- A peg on the roof of a drone that lines up the battery pack as it is lowered by hand. Two stand on opposite sides, 114 mm apart one way and 44 mm the other.
- Roof: 1.5 mm thick, with a 3.4 mm hole for an M3 x 8 screw from below.
- Pack's hole, when seated: a flared mouth from 2.1 mm above the roof, 6.4 mm across from 2.7 to 4.6 mm, then 7.4 mm up to a blind end at 13.8 mm.
- The pack's power contacts sit level with the lower edge of that hole. They float 0.5 mm and meet pins whose tips are 9 mm above the roof and have 0.6 mm chamfers. The peg must be in the hole before that.
- A tilted pack must not jam on its way off.
- Side knocks of about 20 N; grit and drizzle.
- 300 a year.

The height comes from the contacts. At 13 mm, the peg enters the pack's hole 4 mm before the pins do, and still has 0.8 mm to the blind end when the pack is seated.

The lower 5.5 mm is a plain 6 mm cylinder, which fills the hole's narrow part with 0.2 mm a side and locates the seated pack. Above that the peg tapers to 5 mm. Where the pins start to enter, it leaves the pack 0.47 mm of play each way, 0.13 mm less than the pins' chamfers catch. A 4 mm tip would leave 0.75 mm, which is 0.15 mm more than they catch, and the contacts' float is no help until a pin has caught, so a pin could land on a contact's rim. The roof's 3.4 mm hole lets a peg sit 0.2 mm off centre, which is more than the 0.13 mm to spare, so a jig set against the roof's edges holds both pegs in place while their screws are tightened. Whether the floating contacts find their pins every time is to be tried. Going up, the pack is clear of the cylinder after 2.8 mm and can tilt without jamming.

I turn it from acetal, which slides on the pack's plastic without grease and doesn't mind water. An M3 thread 7.5 mm deep takes the 6.5 mm of screw that comes through the roof.

CAD program (CadQuery, mm):

```python
"""Pack guide."""

import cadquery as cq

PITCH = {2: 0.4, 2.5: 0.45, 3: 0.5, 4: 0.7, 5: 0.8, 42: 0.75}
GUIDE_D = 6
GUIDE_H = 13
GUIDE_TIP = (0.5, 7.5)  # off the radius, over this height; a slimmer tip lets the pins miss their contacts
GUIDE_TAP_H = 7.5


def tapped(d, depth):
    return (
        cq.Workplane("XY")
        .circle(d / 2)
        .extrude(depth)
        .union(cq.Workplane("XY").circle((d - PITCH[d]) / 2).extrude(depth + 3 * PITCH[d]))
    )


def make_pack_guide():
    """Tapered above a short cylinder, so that the pack can tilt after a short lift."""
    return (
        cq.Workplane("XZ")
        .polyline([
            (0, 0),
            (GUIDE_D / 2, 0),
            (GUIDE_D / 2, GUIDE_H - GUIDE_TIP[1]),
            (GUIDE_D / 2 - GUIDE_TIP[0], GUIDE_H),
            (0, GUIDE_H),
        ])
        .close()
        .revolve(360, (0, 0, 0), (0, 1, 0))
        .cut(tapped(3, GUIDE_TAP_H))
    )


result = make_pack_guide()
```
